We need the metal core of a rubber drive roller, 600 a year. It sits on the end of a shaft in a wet greenhouse and passes up to 9.8 N m to the rubber.

The shaft's shoulder is 16.97 mm in diameter, with a 0.5 mm chamfer. Measured from it: the seat is 13.97 mm in diameter and 49 mm long, with a 5 x 5 x 25 mm round-ended key sunk 3 mm into it. An M6 end screw with a 22 mm washer must clamp the core against the shoulder. The rubber will be bonded on over a 44 mm width, and its running groove has a root diameter of 40 mm. Fitters must be able to pull the roller off when the rubber is worn.

The core is 50 mm long, 1 mm more than the shaft seat, so the end washer presses on it and not on the shaft. The 14 mm bore is reamed for a sliding fit that a fitter can pull apart.

An outside diameter of 28 mm leaves 6 mm of rubber under the groove and 4.7 mm of steel above the keyway. The keyway is 5 mm wide and runs right through, so it can be broached. At 9.8 N m the key pushes with 9.8 / 0.007 = 1,400 N on about 20 x 2 mm, or 35 MPa, which 304 carries easily.

The rubber covers 44 mm, which leaves 3 mm of bare steel at each end for the mould to seal on. Bore and outer edges have 0.5 mm chamfers. The bore is thus 15 mm wide at its mouth, and the shoulder's own chamfer leaves it a flat face 15.97 mm across, so the core bears on a ring only 0.5 mm wide, about 21 mm2 without the keyway. At the usual 7 N m the M6 screw would press on it with 7 / (0.2 x 0.006) = 5,800 N, or 275 MPa; 304 yields at about 200 MPa, and the screw would slacken. It must therefore be tightened to only 3 N m, with thread lock: 2,500 N, or 120 MPa, is enough to hold the core endwise, as the key carries the torque. The piece is turned from stainless bar, since water reaches the bore.

The model, in CadQuery:

```python
"""Roller hub. z runs outward along the shaft from the middle of the core; the shaft's shoulder is at z = -25."""

import cadquery as cq

EDGE = 0.5  # lead-in chamfer
ROLLER_W = 50
HUB_D = 28
HUB_BORE = 14
ROLLER_KEY = (5, 25, 3)


def keyway_top(bore, key):
    return bore / 2 + key[0] - key[2] + 0.3


keyway = cq.Workplane("XY").box(
    keyway_top(HUB_BORE, ROLLER_KEY), ROLLER_KEY[0], 2 * ROLLER_W, centered=(False, True, True)
)

result = (
    cq.Workplane("XY", origin=(0, 0, -ROLLER_W / 2))
    .circle(HUB_D / 2)
    .circle(HUB_BORE / 2)
    .extrude(ROLLER_W)
    .edges("%CIRCLE")
    .chamfer(EDGE)
    .cut(keyway)
)
```
